The moulded nose of a cargo drone is open behind, and this part closes it against rain. Heights count from the frame's deck and widths from the centre line: the opening is about 384 mm wide at the deck, 20 mm high over its two wings and 67 mm high over the middle 197 mm, and a notch 142 mm wide in front and 144 mm at the rear runs 53 mm forward from its rear edge, round a battery socket on a pad 114 by 44 mm that ends level with that edge. The deck ends at the pad's front edge; ahead of it the nose is open down to the power leads. Hands must reach the socket's plug, 76 mm wide, water must not stand on the deck, there is no load but airflow, and 100 are needed a year.

With so little load and so few pieces a year, a tool would be wasted. I cut the part from 0.91 mm 5052 sheet and make four bends of 1.5 mm inside radius, so one strip closes both wings and walls the notch on three sides without a seam.

The recess is 140 mm wide inside. That leaves 13 mm beside the pad and about 32 mm beside the plug for fingers. Its front wall stands 8 mm ahead of the pad.

The lower edge stays 1.5 mm above the deck, so water runs out and the sheet does not rub. The front wall has no deck under it, though: the sheet alone leaves a gap of 8 by 140 mm between wall and pad, and rain falls through it onto the power leads. A strip of soft closed-cell EPDM foam, 12 mm wide, 10 mm high and 140 mm long, closes it. It is glued to the front wall and by its ends to the side walls, its underside 2 mm lower than the deck, so that it is squeezed where it lies on it. The pad squeezes it to 8 mm, a little less tightly where the thin wall gives, and beside the pad it laps the deck by 4 mm. The 1.5 mm under the notch's two side walls also lets water out of the recess into the nose, where it runs over the deck's front edge onto the same leads. Each side wall therefore has a strip of the same foam glued along its foot inside the recess, 5 mm wide, 10 mm high and 40 mm long, set equally low, from the front strip to the pad's rear edge. That leaves 8 mm beside the pad, through which the recess drains to the rear. The joints between the strips are glued too. The nose comes down over the pad from above, and the pad's top edge would catch the front strip. A slip of 0.5 mm plastic sheet, 110 mm wide, is therefore held between foam and pad until the nose is down, and then drawn out upward. The upper edge follows the opening, high over the middle and low over the wings, with rounded corners. The sheet is bonded to the shell's rear edge with a 0.1 mm glue line and painted to match it. That does not seal the notch: its sides stand up to 0.9 mm off my parallel walls, and the front wall laps the edge of the shell's roof by only 0.2 mm. A 3 mm bead of sealant therefore runs along all three edges, laid from inside the shell before the nose goes onto the drone.

The part in FreeCAD (millimetres), without the foam strips and the bead of sealant, which are added when it is fitted:

```python
"""Nose back. Closes the nose behind, and steps round the front socket; z = 0 lies 41.275 below the deck, y = 0 at the pad's front edge, and the nose points toward -y. The foam strips at the notch's foot and the bead of sealant round its top are left out"""

import math
import FreeCAD as App
import Part
from FreeCAD import Vector

BEAM_H = 82.55
PACK_BEND_R = 1.5
NOSE_BACK_Y = 44
NOSE_BACK_T = 0.91
NOSE_NOTCH = (142, -9)


def both_sides(half):
    """A closed outline from its half at +x."""
    return [*half, *((-x, *rest) for x, *rest in reversed(half))]


def outline(points):
    """A polygon, its corners rounded; a point may name a radius of its own as a third value."""
    corners = [Vector(p[0], p[1], 0) for p in points]
    rounded = []
    for i, c in enumerate(corners):
        r = points[i][2] if len(points[i]) > 2 else 0
        if not r:
            rounded.append((c,))
            continue
        a = (corners[i - 1] - c).normalize()
        b = (corners[(i + 1) % len(corners)] - c).normalize()
        angle = a.getAngle(b) / 2
        setback = r / math.tan(angle)
        middle = c + (a + b).normalize() * (r / math.sin(angle) - r)
        rounded.append((c + a * setback, middle, c + b * setback))
    edges = []
    for i, corner in enumerate(rounded):
        edges.append(Part.makeLine(rounded[i - 1][-1], corner[0]))
        if len(corner) == 3:
            edges.append(Part.Arc(*corner).toShape())
    return Part.Face(Part.Wire(edges))


DECK_Z = BEAM_H / 2

wide, front = NOSE_NOTCH
t, low = NOSE_BACK_T, DECK_Z + 1.5
behind = NOSE_BACK_Y + 0.1  # a bond line
outer_r = PACK_BEND_R + t

# The section of bent sheet
half = [
    (wide / 2, front, outer_r),
    (wide / 2, behind, PACK_BEND_R),
    (200, behind),
    (200, behind + t),
    (wide / 2 - t, behind + t, outer_r),
    (wide / 2 - t, front + t, PACK_BEND_R),
]
sheet = outline(both_sides(half)).extrude(Vector(0, 0, 120))

face = outline(both_sides([(192, low), (187.5, 61.5, 7), (113.5, 61.5), (98.5, 108.7, 8)]))
face.rotate(Vector(0, 0, 0), Vector(1, 0, 0), 90)
face.translate(Vector(0, -60, 0))
back = sheet.common(face.extrude(Vector(0, 120, 0)))

result = back
Part.show(result)
```
